Two flat 3 mm plates form the foot of a small walking robot, and this pad joins them at the heel, two to a foot and 12,000 a year, while softening each step. On the tighter side it has to lie between the plates' edge and an 8 mm hole in the lower plate, a strip 10 mm wide; the head of an M3 screw, 2.4 mm high, hangs from the upper plate into that hole and must stay off the floor. The robot weighs 3.6 N, all of which can come on one heel, and children fit the pad by hand, without liquid glue.

Double-sided foam tape bonds and cushions in one piece, and a child only has to peel and press. At 12,000 a year I have it die cut from the roll.

The pad is 9 mm square, which leaves 1 mm in the 10 mm strip for careless placing. Being square, it cannot be fitted the wrong way round. The corners have a 0.5 mm radius.

One millimetre of foam is enough. With the 3 mm lower plate it puts the floor 4 mm below the upper plate, so the 2.4 mm screw head stays 1.6 mm clear. If one pad took the whole weight, the pressure would be 3.6 N / 81 mm² = 0.04 MPa.

The part in build123d (millimetres):

```python
"""Short tape."""

from build123d import *

TAPE_T = 1
TAPE_W = 9
SHORT_TAPE = 9
length = SHORT_TAPE

with BuildPart() as part:
    with BuildSketch():
        RectangleRounded(length, TAPE_W, 0.5)
    extrude(amount=TAPE_T / 2, both=True)

result = part.part
```
